At its free end, a brush roller for a floor robot turns at 1,250 rpm on a small ball bearing, 3 × 7 × 3 mm, through a 3 mm steel pin that is 12 long, and one piece must join pin and roller. Taking the end face of the roller's core as datum, a hexagonal socket 13.0 across flats goes 8.5 mm inwards, the bearing sits from 3.3 to 6.3 outwards with the face of its outer ring starting at diameter 5.9, and a fixed hair shield of bore 25.4 begins 1 mm out. An object jammed at this end pushes with up to 12 N, hair and wet dust are everywhere, and the yearly number is 60,000.

Hair is the enemy at this end, so the piece has to close the gap as well as hold the pin. Its flange, 24 across and 2 thick, reaches 1 mm into the shield with 0.7 mm all round. Hair then has to turn a corner before it finds the bearing.

The pin presses into a hole of 2.94, which is 8.8 deep. With 12 N acting 1.5 mm outside the hole, the pressure at its mouth is 12 / (3 × 8.8) × 5 = 2.3 MPa. Acetal holds such a press fit well and takes up little water, so the fit does not loosen in the wet.

A boss of 5.1 rises 1.3 mm from the flange as a shoulder for the inner ring, and clears the outer one. The hexagon of 13.08 presses into the core. Behind the flange it is hollow, with a separate tube round the pin, so the injection moulding has even walls.

The model, in build123d:

```python
"""Roller idle end."""

from math import cos, pi, radians, sin, tan
from build123d import *

WALL = 2
DRAFT = 1
FAR = 200
AXLE_SEAT = 2.94  # grips a 3 mm pin in acetal
CORE_HEX = 13
PLUG_L = 8
END_R = 12


def drafted(faces, z, draft):
    """Prisms from z[0] to z[1] that narrow by the draft on the way; a negative draft widens them."""
    solids = [Solid.extrude(Pos(0, 0, z[0]) * face, (0, 0, z[1] - z[0])) for face in faces]
    if draft:
        root = Plane((0, 0, z[0]), z_dir=(0, 0, z[1] - z[0]))
        solids = [s.draft([f for f in s.faces() if abs(f.normal_at().Z) < 0.5], root, draft) for s in solids]
    return solids[0] if len(solids) == 1 else Compound(solids)


def outline(points):
    """A face through points (x, y), or (x, y, radius) where the corner is rounded."""
    face = Face(Wire.make_polygon([p[:2] for p in points]))
    for x, y, r in (p for p in points if len(p) == 3 and p[2]):
        face = face.fillet_2d(r, [face.vertices().sort_by_distance((x, y, 0))[0]])
    return face if face.normal_at().Z > 0 else -face


class Draw(BasePartObject):
    """A sketch extruded from z[0] to z[1], with draft."""

    def __init__(self, plan, z, draft=DRAFT, mode=Mode.ADD):
        super().__init__(drafted(getattr(plan, "sketch", plan).faces(), z, draft), mode=mode)


class Post(Draw):
    """A drafted round post, or a cored hole, of diameter d at z[0]."""

    def __init__(self, d, z, draft=DRAFT, mode=Mode.ADD):
        super().__init__(Face(Wire.make_circle(d / 2)), z, draft, mode)


class Turned(BasePartObject):
    """A profile (r, z) revolved about Z; y keeps only what lies between two planes, which may lean in by a draft."""

    def __init__(self, profile, y=None, draft=0, mode=Mode.ADD):
        solid = Solid.revolve(Rot(0, 0, -90 if y and y[0] > 0 else 90) * (Plane.XZ * outline(profile)), 360, Axis.Z)
        if y:
            heights = [point[1] for point in profile]
            slab = drafted([outline([(-FAR, y[0]), (FAR, y[0]), (FAR, y[1]), (-FAR, y[1])])], (min(heights) - 1, max(heights) + 1), draft)
            solid = Compound((solid & slab).solids())
        super().__init__(solid, mode=mode)


class Bore(Turned):
    """A cored pin hole from z[0] to z[1], with a lead-in chamfer at z[0]."""

    def __init__(self, d, z, lead=0.3, draft=0):
        way = 1 if z[1] > z[0] else -1
        mouth = [(d / 2 + lead, z[0]), (d / 2, z[0] + way * lead)] if lead else [(d / 2, z[0])]
        super().__init__([(0, z[0]), *mouth, (d / 2 - abs(z[1] - z[0]) * tan(radians(draft)), z[1]), (0, z[1])], mode=Mode.SUBTRACT)


def hexagon(across):
    return outline([(across / 2 / cos(pi / 6) * cos(k * pi / 3), across / 2 / cos(pi / 6) * sin(k * pi / 3)) for k in range(6)])


SUBTRACT = Mode.SUBTRACT


def roller_end():
    """Flange and plug that both ends of the roller share; Z points out of the core."""
    Post(2 * END_R, (0, WALL), 0)
    with Locations(Rot(0, 0, 30)):
        Draw(hexagon(CORE_HEX + 0.08), (0, 1 - PLUG_L), 0)
        Draw(hexagon(CORE_HEX + 0.08), (1 - PLUG_L, -PLUG_L), 20)
    Post(CORE_HEX - 3, (-PLUG_L, 0), mode=SUBTRACT)


with BuildPart() as end:
    roller_end()
    Post(5.1, (WALL, WALL + 1.3), 0)
    Post(6.4, (0, 1 - PLUG_L))
    Bore(AXLE_SEAT, (WALL + 1.3, -5.5), 0.2)

result = end.part
```
